Design the body of a flat gripper whose two jaws travel 15 mm each. Levels are below the mounting face, offsets from the centre plane.

- Robot: two M4 threads 30 mm apart with seats for 6 mm sleeves.
- Two pistons of 14 mm with 6 mm rods lie along the travel, offset 9.2 mm, 8.7 mm down. They go in from the left end, where plugs with O-rings close them; the foot of a switch bracket, on three M2.5 screws, holds the plugs in. At the bores' other end, pressed-in glands of 10 mm, 3.2 mm long, guide and seal the rods. One pushes while the other pulls. Air arrives by one port to open and one to close, up to 8 bar.
- Two steel jaw bars, 5 mm high, slide from 6.2 to 14.2 mm off centre, between 17.3 and 22.3 mm down. Each has a rib 1.1 mm high on its underside to guide it sideways.
- A 3.5 mm pin joins each rod to its bar.
- A pinion between the bars sits on a 12 mm cap, fitted from below.
- Two grease nipples with 3 mm shanks are pressed in from the front. A second switch bracket sits on the right end, with an M3 screw and a 2.4 mm peg.
- Thickness up to 45 mm. 10,000 a year.

The body is cylinder, guide and mount at once, so it is 7075, hard-anodised so that steel can slide on it. It is sawn from an extrusion and milled.

The bores leave 4.4 mm of metal between them. The plugs' mouths are widened to 14.6 mm so that the piston seals slip in clear of the air feeds. Under a mouth 1.3 mm of wall remains; at 8 bar that is 0.8 x 7.3 / 1.3 = 4.5 N/mm², so the body can stay flat.

One piston must push while the other pulls, so two 3.2 mm galleries between the bores join the chambers crosswise, and one port feeds each.

Below the bores, a web carries a rail. The jaw bars run between the bores' underside and the rail, and grooves in the rail take their ribs. Slots through the rail let the pins go in from below and travel with the bars. A 12 mm well centres the pinion's cap.

The model, in CadQuery:

```python
"""C body."""

import math
import cadquery as cq

G18 = 9.73  # ISO 228 G1/8
PITCH = {2: 0.4, 2.5: 0.45, 3: 0.5, 4: 0.7, 5: 0.8, 6: 1, G18: 0.907}
CORE = {2: 1.6, 2.5: 2.05, 3: 2.5, 4: 3.3, 5: 4.2, 6: 5, G18: 8.8}
POINT = 140
FLAT = 180
REAM_STOCK, REAM_ROOM = 0.2, 0.7
LEAD = 0.3  # lead-in at the mouth of threads and seats
CORNER = 1.6  # inside corners of small pockets
SEAL_LEAD = 20  # degrees of a cone that leads an O-ring in, ISO 3601-2
PRESS = 0.02
UP, DOWN, RIGHT, LEFT, BACK, FRONT = (0, 0, 1), (0, 0, -1), (1, 0, 0), (-1, 0, 0), (0, 1, 0), (0, -1, 0)
BOTH = (1, -1)


def hole(at, into, d, deep, lead=0, core=None, thread=0, point=POINT):
    """The solid to cut for a hole, with its lead-in, thread or reamed length, and drill point."""
    r, core = d / 2, (core or d) / 2
    wall = [(r + lead, 0), (r, lead)] if lead else [(r, 0)]
    wall += [(r, thread), (core, thread)] if thread else []
    tip = core * math.tan(math.radians(90 - point / 2))
    across = BACK if into in (RIGHT, LEFT) else RIGHT
    section = cq.Plane(at, across, cq.Vector(across).cross(cq.Vector(into)))
    return (
        cq.Workplane(section)
        .polyline([(0, 0), *wall, (core, deep), (0, deep + tip)])
        .close()
        .revolve(360, (0, 0, 0), (0, 1, 0))
    )


def drilled(at, into, d, deep, lead=0, point=POINT):
    return hole(at, into, d, deep, lead, point=point)


def counterbored(at, into, d, deep, lead=0):
    return hole(at, into, d, deep, lead, point=FLAT)


def tapped(at, into, d, thread, deep=None, lead=0, point=POINT):
    return hole(at, into, d, deep or round(thread + 1.7 * PITCH[d], 1), lead, CORE[d], thread, point)


def reamed(at, into, d, deep, lead=LEAD, point=POINT):
    return hole(at, into, d, deep + REAM_ROOM, lead, d - REAM_STOCK, deep, point)


def bored(at, into, d, deep, lead=LEAD):
    return hole(at, into, d, deep, lead, point=FLAT)


C_LENGTH, C_THICK, C_FLANGE_BOTTOM, C_WEB_BOTTOM = 80, 39, 12.5, 25.5
C_END, C_FACE = C_LENGTH / 2, C_THICK / 2
C_SHUT, C_OPEN = -4, 11  # travel of a jaw from where it stands
C_STROKE = C_OPEN - C_SHUT
C_BORE, C_BORE_Y, C_BORE_LEVEL = 14, 9.2, 8.7
C_MOUTH, C_MOUTH_X = C_BORE + 2 * LEAD, -33  # wider, so that the piston seal goes in clear of port and feed
C_CONE = LEAD / math.tan(math.radians(SEAL_LEAD))  # length of a lead-in
C_PLUG = 4.6
C_PLUG_NOSE = (8, 1.4)
C_PISTON_HEAD = 4.2
C_BUMPER_PROUD = 0.5
C_BUFFER = (5.3, 10, 1)  # a rubber washer takes the blow on the gland
C_ROD_EYE = (5.6, 1.9, 4)
C_ROD_WAY = 6.2
C_GLAND = (10, 3.2)
C_GLAND_PROUD = 0.5
C_CROWN_X = C_PLUG + C_PLUG_NOSE[1] + C_BUMPER_PROUD - C_END  # of a piston that rests on its plug
C_GLAND_X = C_CROWN_X + C_PISTON_HEAD + C_BUFFER[2] + C_STROKE
C_BORE_END, C_GLAND_END = C_GLAND_X + C_GLAND_PROUD, C_GLAND_X + C_GLAND[1]
C_BELLY_Y, C_BELLY_BOTTOM = 18, 17.3  # wall under the bores, bevelled at 45 degrees
C_ROOF_Y = C_BELLY_Y - (C_BELLY_BOTTOM - C_FLANGE_BOTTOM)
C_WEB_Y, C_RAIL_Y = 5, 13.1
C_TEETH_ROOM_X, C_TEETH_ROOM_Y = 24, 4.2  # from the left end, the web is thinner where the racks' teeth run
C_RAIL_X, C_END_BEVEL = 34, 0.5  # beyond belly and rail, the right end is a plain T
C_GUIDE_HIGH = 5
C_RIB_Y = (9.5, 11.7)
C_RIB_HIGH = 1.1
C_GUIDE_LEVEL, C_RAIL_TOP = C_BELLY_BOTTOM + C_GUIDE_HIGH / 2, C_BELLY_BOTTOM + C_GUIDE_HIGH
C_RIB_FLOOR = C_RAIL_TOP + C_RIB_HIGH + 0.2
C_WELL, C_WELL_TOP = 12, 17.6  # it holds the pinion and centres the cap
C_CAP_HIGH = C_WEB_BOTTOM - C_WELL_TOP
C_PIN_SLOT = (20.8, 3.9)
C_PIN_SLOT_TOP = 11
C_GALLERY_D, C_GALLERY_MOUTH, C_GALLERY_OFF = 3.2, 7, 5.4  # one over and one under the bores' level
C_FEED, C_FEED_D, C_FEED_WIDTH = (4.75, 2.6), 9, 1.5  # crescents from the bores into the galleries
C_FEEDS = [(x, s * C_FEED[0], C_BORE_LEVEL + s * t * C_FEED[1]) for x, t in ((C_CROWN_X, 1), (C_BORE_END, -1)) for s in BOTH]
C_PORT_X, C_PORT_LEVEL = (-13.7, -34.3), 6.5  # in the back: open, close
C_MOUNT_X, C_SLEEVE_SEAT = (-6, 24), (6, 1.5)  # two M4 with seats for centring sleeves, to the robot's adapter
C_FLUTE_X, C_FLUTE = 5.7, (5.5, 5)  # width, depth
C_NIPPLE, C_NIPPLE_SHANK, C_NIPPLE_Y = (4, 3.6), (3, 2), C_FLUTE[1] - C_FACE  # they grease the guides by way of the pins' slots
C_RECESS_X, C_RECESS_LEVEL, C_RECESS_DEEP = (15.5, 35.3), 7, 1.2
C_RECESS_GROOVE = (1.5, 3)  # width and depth of the undercut along its step
C_BRACKET_SCREW = (-1.5, 4.9)
C_PEG = (2.4, 2.5)
C_PEG_AT = (0, 11.5)
C_COVER_SCREWS = ((-17, 2.5), (17, 2.5), (0, 20))
C_BORES = [(s * C_BORE_Y, C_BORE_LEVEL) for s in BOTH]
C_GALLERY_LEVELS = [C_BORE_LEVEL - s * C_GALLERY_OFF for s in BOTH]
C_BODY_HOLES = [
    *[tool for y, level in C_BORES for tool in (
        bored((-C_END, y, -level), RIGHT, C_MOUTH, C_MOUTH_X + C_END, 0),
        bored((C_MOUTH_X, y, -level), RIGHT, C_BORE, C_BORE_END - C_MOUTH_X, 0),
        bored((C_BORE_END, y, -level), RIGHT, C_GLAND[0], C_GLAND_END - C_BORE_END, 0),
        drilled((C_GLAND_END, y, -level), RIGHT, C_ROD_WAY, C_STROKE / 2 + C_ROD_EYE[2] + 1 - C_GLAND_END))],
    *[tapped((-C_END, 0, -level), RIGHT, 4, 5.3, C_GALLERY_MOUTH) for level in C_GALLERY_LEVELS],
    *[drilled((C_GALLERY_MOUTH - C_END, 0, -level), RIGHT, C_GALLERY_D, C_BORE_END + C_END - C_GALLERY_MOUTH) for level in C_GALLERY_LEVELS],
    *[tapped((x, C_FACE, -C_PORT_LEVEL), FRONT, 3, 5.5) for x in C_PORT_X],
    *[tapped((-C_END, y, -level), RIGHT, 2.5, 4.7, point=FLAT) for y, level in C_COVER_SCREWS],
    *[reamed((x, 0, 0), DOWN, *C_SLEEVE_SEAT, point=FLAT) for x in C_MOUNT_X],
    *[tapped((x, 0, -C_SLEEVE_SEAT[1] - REAM_ROOM), DOWN, 4, 8) for x in C_MOUNT_X],
    *[counterbored((s * C_FLUTE_X, C_NIPPLE_Y - 2, -C_BORE_LEVEL), BACK, C_NIPPLE[0] + 0.4, 2) for s in BOTH],
    *[reamed((s * C_FLUTE_X, C_NIPPLE_Y, -C_BORE_LEVEL), BACK, C_NIPPLE_SHANK[0] - PRESS, 3.5, 0) for s in BOTH],
    drilled((C_FLUTE_X, -C_BORE_Y, -C_BORE_LEVEL), BACK, 2.8, 2 * C_BORE_Y - 2.7),  # takes grease to the rear guide
    tapped((C_END, C_BRACKET_SCREW[0], -C_BRACKET_SCREW[1]), LEFT, 3, 6.5),
    drilled((C_END, C_PEG_AT[0], -C_PEG_AT[1]), LEFT, C_PEG[0] + 0.1, C_PEG[1] + 0.5),
    bored((0, 0, -C_WEB_BOTTOM), UP, C_WELL, C_CAP_HIGH),
    tapped((0, 0, -C_WELL_TOP), UP, 3, 7)]


def plan(depth):
    """Sketches in x and y, at a depth under the mounting face; extrudes upward."""
    return cq.Workplane("XY", origin=(0, 0, -depth))


def side(y):
    """Sketches in x and depth; extrudes toward the back."""
    return cq.Workplane(cq.Plane((0, y, 0), RIGHT, BACK))


def end(x):
    """Sketches in y and depth; extrudes toward the left."""
    return cq.Workplane(cq.Plane((x, 0, 0), BACK, LEFT))


def mirrored(half):
    return [*half, *[(-u, v) for u, v in reversed(half)]]


def flanged(half):
    """The outline of the flange, behind the recess, and of what hangs under it."""
    front = C_RECESS_DEEP - C_FACE
    return [(front, 0), (C_FACE, 0), (C_FACE, C_FLANGE_BOTTOM), *mirrored(half), (front, C_FLANGE_BOTTOM)]


def nearest(*spots):
    first, second = [cq.selectors.NearestToPointSelector(spot) for spot in spots]
    return first + second


(near, far), (groove, undercut) = C_RECESS_X, C_RECESS_GROOVE

# the right end, behind the recess
body = (
    end(C_END)
    .polyline(flanged([(C_WEB_Y, C_FLANGE_BOTTOM), (C_WEB_Y, C_WEB_BOTTOM)]))
    .close()
    .extrude(C_END - C_RAIL_X)
    .edges("|X")
    .edges(nearest(*[((C_END + C_RAIL_X) / 2, s * C_WEB_Y, -C_FLANGE_BOTTOM) for s in BOTH]))
    .fillet(CORNER)
    .faces(">X")
    .edges()
    .chamfer(C_END_BEVEL)
)

# flange, belly, web, and the rail with a groove for each rack's rib
body = body.union(
    end(C_RAIL_X)
    .polyline(flanged([
        (C_BELLY_Y, C_FLANGE_BOTTOM),
        (C_ROOF_Y, C_BELLY_BOTTOM),
        (C_WEB_Y, C_BELLY_BOTTOM),
        (C_WEB_Y, C_RAIL_TOP),
        (C_RIB_Y[0], C_RAIL_TOP),
        (C_RIB_Y[0], C_RIB_FLOOR),
        (C_RIB_Y[1], C_RIB_FLOOR),
        (C_RIB_Y[1], C_RAIL_TOP),
        (C_RAIL_Y, C_RAIL_TOP),
        (C_RAIL_Y, C_WEB_BOTTOM),
    ]))
    .close()
    .extrude(C_END + C_RAIL_X)
)

# the front face ends in two steps
body = body.union(
    side(-C_FACE)
    .polyline([
        (-C_END, 0),
        (near, 0),
        (near, C_RECESS_LEVEL),
        (far, C_RECESS_LEVEL),
        (far, C_FLANGE_BOTTOM),
        (-C_END, C_FLANGE_BOTTOM),
    ])
    .close()
    .extrude(C_RECESS_DEEP)
)
border = (
    side(-C_FACE)
    .polyline([
        (near, 0),
        (near + groove, 0),
        (near + groove, C_RECESS_LEVEL - groove),
        (far + groove, C_RECESS_LEVEL - groove),
        (far + groove, C_FLANGE_BOTTOM),
        (far, C_FLANGE_BOTTOM),
        (far, C_RECESS_LEVEL),
        (near, C_RECESS_LEVEL),
    ])
    .close()
    .extrude(undercut)
    .edges("|Y")
    .edges(nearest((near, -C_FACE, -C_RECESS_LEVEL), (far + groove, -C_FACE, groove - C_RECESS_LEVEL)))
    .fillet(groove / 2)
)
body = body.cut(border)

# two flutes, in which the grease nipples lie sheltered
body = body.cut(
    plan(C_BELLY_BOTTOM)
    .pushPoints([(s * C_FLUTE_X, -C_FACE) for s in BOTH])
    .slot2D(2 * C_FLUTE[1], C_FLUTE[0], 90)
    .extrude(C_BELLY_BOTTOM)
)
for s in BOTH:
    body = body.cut(
        side(s * C_TEETH_ROOM_Y)
        .pushPoints([(-C_END, C_GUIDE_LEVEL)])
        .slot2D(2 * (C_END + C_TEETH_ROOM_X), C_GUIDE_HIGH)
        .extrude(s * C_WEB_Y)
    )

# slots for the drive pins, which go in through the rail
body = body.cut(
    plan(C_WEB_BOTTOM)
    .pushPoints([(0, y) for y, _ in C_BORES])
    .slot2D(*C_PIN_SLOT)
    .extrude(C_WEB_BOTTOM - C_PIN_SLOT_TOP)
)

for tool in C_BODY_HOLES:
    body = body.cut(tool)
for x, d in ((-C_END, C_MOUTH), (C_MOUTH_X, C_BORE)):  # lead-ins for the seals of plugs and pistons
    for y, level in C_BORES:
        cone = cq.Solid.makeCone(d / 2 + LEAD, d / 2, C_CONE, cq.Vector(x, y, -level), cq.Vector(RIGHT))
        body = body.cut(cq.Workplane(obj=cone))
for x, *centre in C_FEEDS:
    body = body.cut(end(x).moveTo(*centre).circle(C_FEED_D / 2).extrude(C_FEED_WIDTH))

result = body
```
